Eight of these hold a drone's seed hopper on its front rails, and each also carries a lid hinge. Datum: midway between the two rails; x along them, y toward the hopper, z up; mm.

- Rails: 12.7 diameter at z = ±14.5. The hopper has half-round seats behind them.
- Hopper: its flat pads face you at y = 0.5, with room for screws at x = ±9, z = -26.5, 0 and 26.5.
- Hinge: its fixed leaf is 20 wide and lies level on z = 46.0, with holes at x = ±5, y = -6.5. Its pin is at y = 8.5, z = 48.0.
- Open lid: its face must rest on a plane through y = 3.7, z = 54.7 that rises forward at 40 degrees. Seed is poured down it.

A hard landing puts up to 0.9 kN downward on one clamp. Sun and rain. 400 a year.

One piece does three jobs: clamp, hinge seat and lid rest. Printed in PA12 it needs no mould, although grooves and horns point different ways.

The body is a plate 28 x 77 mm, 9.5 mm thick, with two half-round 12.7 mm grooves. Its face stops 0.5 mm short of the rails' middle, so a 1 mm gap to the hopper's pads remains. The screws therefore squeeze the rails and not the pads. Six screws, above, between and below the rails, share 0.9 kN at 150 N each.

At the top a shelf 7 mm thick reaches 3.5 mm back past the rails' middle. It carries the hinge leaf level, with two pilot holes 8 mm deep.

Two horns, 3 mm thick, rise at the outer edges and leave 22 mm between them for the 20 mm leaf. Their tops slope at 40 degrees, so the open lid lies flat on them and serves as a chute.

The model, in FreeCAD:

```python
"""Front rail clamp. Presses two rails into the hopper's seats, from -y. It reaches up to the lid and carries a hinge."""

import math
import FreeCAD as App
import Part
from FreeCAD import Vector


def sin(degrees):
    return math.sin(math.radians(degrees))


def cos(degrees):
    return math.cos(math.radians(degrees))


def tan(degrees):
    return math.tan(math.radians(degrees))


TAPPING_PILOT = 2.3
TAPPING_CLEAR = 3.2
LIP_Z = 461
CELL_FRONT_Y = -92
RIDGE_Y = -12
LID_SLOPE = 40
CELL_REAR_Y = 43  # gives 32 litres at the lip
RIDGE_Z = LIP_Z + (RIDGE_Y - CELL_FRONT_Y) * tan(LID_SLOPE)
RAIL_D = 12.7
RAIL_OFF = 10.5
RAIL_Z = (402, 431)
RAIL_Y, RAIL_MID_Z = (CELL_FRONT_Y - RAIL_OFF, CELL_REAR_Y + RAIL_OFF), sum(RAIL_Z) / 2
RAIL_SCREW_X = 9
RAIL_SCREW_Z = (-26.5, 0, 26.5)
RAIL_CLAMP_W = 28
RAIL_CLAMP_T = 10
RAIL_HALF = (RAIL_Z[1] - RAIL_Z[0]) / 2
LID_T = 2
LID_OPEN = 100
HINGE_R = 2
HINGE_S = 103.7
HINGE_HOLE_OFF = 15
HINGE_HOLE_X = 5
HORN_T, HORN_REACH = 3, (8, 18)  # the open lid leans on two horns of each clamp


def rod(d, start, end):
    """A cylinder between two points."""
    way = Vector(*end) - Vector(*start)
    return Part.makeCylinder(d / 2, way.Length, Vector(*start), way)


def block(x, y, z):
    """A box between two values of x, of y and of z."""
    return Part.makeBox(abs(x[1] - x[0]), abs(y[1] - y[0]), abs(z[1] - z[0]), Vector(min(x), min(y), min(z)))


def both(half):
    return -half, half


def outline(points, x):
    """A face through these corners, given as y and z."""
    corners = [Vector(x, y, z) for y, z in points]
    return Part.Face(Part.makePolygon(corners + corners[:1]))


def lid_plane(seen_from=Vector(0, 0, 0)):
    """The slope that the lids lie on; its origin is on the ridge and its -y runs down."""
    return App.Placement(Vector(0, RIDGE_Y, RIDGE_Z) - seen_from, App.Rotation(Vector(1, 0, 0), LID_SLOPE))


def on_slope(points, seen_from):
    """Points given down the lids' slope and above it, as y and z."""
    places = [lid_plane(seen_from).multVec(Vector(0, -s, rise)) for s, rise in points]
    return [(p.y, p.z) for p in places]


def on_open_lid(reach):
    """A point of the open lid's outer face, that far from the hinge, given down the slope and above it."""
    return HINGE_S - reach * cos(LID_OPEN) - HINGE_R * sin(LID_OPEN), LID_T + HINGE_R + reach * sin(LID_OPEN) - HINGE_R * cos(LID_OPEN)


FRONT_RAILS = Vector(0, RAIL_Y[0], RAIL_MID_Z)
HINGE_SEAT = lid_plane().multVec(Vector(0, -HINGE_S, LID_T + HINGE_R)) - Vector(0, 0, HINGE_R)  # under the pin; the fixed leaf lies level
front = True

heights = RAIL_SCREW_Z if front else (0,)
seat = HINGE_SEAT - FRONT_RAILS
pin_y, top = seat.y, seat.z
shelf = pin_y - 5
horn = on_slope(map(on_open_lid, HORN_REACH), FRONT_RAILS) + [(-RAIL_CLAMP_T, top + 8), (-RAIL_CLAMP_T, top), (shelf, top)]

height = 77 if front else 50
middle = 6.5 if front else 0
clamp = block(both(RAIL_CLAMP_W / 2), (-RAIL_CLAMP_T, 0), (middle - height / 2, middle + height / 2))
clamp = clamp.makeFillet(4, [e for e in clamp.Edges if e.BoundBox.YLength > RAIL_CLAMP_T / 2])
clamp = clamp.cut(block(both(20), (-0.5, 1), both(60)))  # the face stands back, so that the screws squeeze the rails and a gap stays open
for z in both(RAIL_HALF):
    clamp = clamp.cut(rod(RAIL_D, (-20, 0, z), (20, 0, z)))
for x in both(RAIL_SCREW_X):
    for z in heights:
        clamp = clamp.cut(rod(TAPPING_CLEAR, (x, 0, z), (x, -RAIL_CLAMP_T, z)))
if front:
    clamp = clamp.fuse(block(both(RAIL_CLAMP_W / 2), (-RAIL_CLAMP_T, shelf), (top - 7, top)))  # shelf for the hinge
    for side in (-1, 1):
        face = outline(horn, side * (RAIL_CLAMP_W - HORN_T) / 2 - HORN_T / 2)
        clamp = clamp.fuse(face.extrude(Vector(HORN_T, 0, 0)))
    clamp = clamp.removeSplitter()
    for side in (-1, 1):
        clamp = clamp.cut(rod(TAPPING_PILOT, (side * HINGE_HOLE_X, pin_y - HINGE_HOLE_OFF, top), (side * HINGE_HOLE_X, pin_y - HINGE_HOLE_OFF, top - 8)))

result = clamp
Part.show(result)
```
